- Clamps a small gearmotor up against the underside of a robot car's circuit board. One for each of four wheels: 12,000 a year.
- Datum: the motor's axis, at the line of the board's screw holes; x across, y toward the wheel, z up.
- Board: underside at z 5, M2 holes at x ±9.5.
- Motor can: 12 mm round with flats 10 mm apart at top and bottom, from y −11 to 4, wires at the −y end.
- Gearbox: back plate 12 x 10 mm from y 4 to 4.8. Ahead of it are a 2 mm post at (4.7, −3.7) and a gear that starts at y 6.1 and reaches z −4.8.
- A hand leaning on the car pulls the motor down with up to 43 N. Pupils tug the wheel outward with 20 N.
- Moulds should need no slides.

At 12,000 a year a small ABS moulding pays for its mould. It is a U under the can with an ear on each side for the screws.

The cradle is 12.2 mm wide with 1.3 mm walls. It is 11.7 mm long and ends 3.3 mm short of the can's rear, which leaves the wires free. The ears' tops stop 0.25 mm below the board. Tightening the screws springs them up and squeezes the motor.

The ears are 3 mm thick, with hexagonal traps for M2 nuts in their undersides, 4.1 mm across flats, so no spanner is needed.

Friction alone should not resist the tug. The floor runs on under the gearbox's back plate and ends in a lip 1 mm high and 1 mm thick, 0.1 mm ahead of the plate. It is 6.4 mm wide, to pass the post, and ends 0.2 mm before the gear. At 20 N its root sees about 9 MPa. Everything draws up or down, so two plates make the mould.

The part in build123d (millimetres):

```python
"""Motor bracket. x across the motor, y along it toward the wheel, z up; the origin lies on the motor's axis between the screws."""

import math
from build123d import *

FIT = 0.2  # the can's play across the cradle
LEAD_IN = 0.3
DRAFT = 1
MOTOR_X = 38
MOTOR_W = 12
MOTOR_H = 10
GEARBOX_L = 9
PLATE_T = 0.8
BRACKET_L = 11.7
BRACKET_WALL = 1.3
EAR_APART = 19
EAR_W = 7
EAR_T = 3
NUT_TRAP = 4.1  # across flats: takes the largest M2 nut, and stops the corners of the smallest
BRACKET_GAP = 0.25  # the screws spring the ears up to the board, and so squeeze the motor
LIP = (6.4, 1, 1)  # width, thickness, height; it stands ahead of the gearbox's back plate and keeps the motor from sliding out
LIP_PLAY = 0.1
BRACKET_X = MOTOR_X - GEARBOX_L - 4  # the line of its screws
M2_NUT = (2, 4, 1.6)
M2_HOLE = 2.2


def lean(height):
    """What the draft takes off over a height."""
    return height * math.tan(math.radians(DRAFT))


top = MOTOR_H / 2 - BRACKET_GAP
bottom = -MOTOR_H / 2 - BRACKET_WALL
front = MOTOR_X - GEARBOX_L - BRACKET_X
inner = (MOTOR_W + FIT) / 2
with BuildPart() as bracket:
    with BuildSketch(Plane.XY.offset(top)):
        with Locations((0, front - BRACKET_L / 2)):
            Rectangle(2 * (inner + BRACKET_WALL), BRACKET_L)
    extrude(amount=bottom - top, taper=DRAFT / 2)
    fillet(bracket.edges().filter_by(Axis.Y).group_by(Axis.Z)[0], 3)
    with BuildSketch(Plane.XY.offset(top)):
        SlotCenterToCenter(EAR_APART, EAR_W)
    extrude(amount=-EAR_T, taper=DRAFT)
    with BuildSketch(Plane.XZ):  # cradle for the can of an N20
        with BuildLine():
            flat = math.sqrt(inner ** 2 - (MOTOR_H / 2) ** 2)
            RadiusArc((-inner, 0), (-flat, -MOTOR_H / 2), -inner)
            Line((-flat, -MOTOR_H / 2), (flat, -MOTOR_H / 2))
            RadiusArc((flat, -MOTOR_H / 2), (inner, 0), -inner)
            Polyline((inner, 0), (inner + lean(top), top), (-inner - lean(top), top), (-inner, 0))
        make_face()
    extrude(amount=BRACKET_L, both=True, mode=Mode.SUBTRACT)
    with BuildSketch(Plane.YZ):  # the floor runs on under the gearbox's back plate, and ends in the lip
        floor, catch = -MOTOR_H / 2, front + PLATE_T + LIP_PLAY
        Polygon((0, bottom), (catch + LIP[1], bottom), (catch + LIP[1], floor + LIP[2]), (catch + LEAD_IN, floor + LIP[2]),
                (catch, floor + LIP[2] - LEAD_IN), (catch, floor), (0, floor), align=None)
    extrude(amount=LIP[0] / 2, both=True)
    with BuildSketch(Plane.XY.offset(top - EAR_T)):  # traps for the nuts
        with GridLocations(EAR_APART, 0, 2, 1):
            RegularPolygon(NUT_TRAP / 2, 6, major_radius=False, rotation=30)
    extrude(amount=M2_NUT[2], mode=Mode.SUBTRACT)
    with Locations((0, 0, top)), GridLocations(EAR_APART, 0, 2, 1):
        Hole(M2_HOLE / 2 + 0.1, EAR_T)

result = bracket.part
```
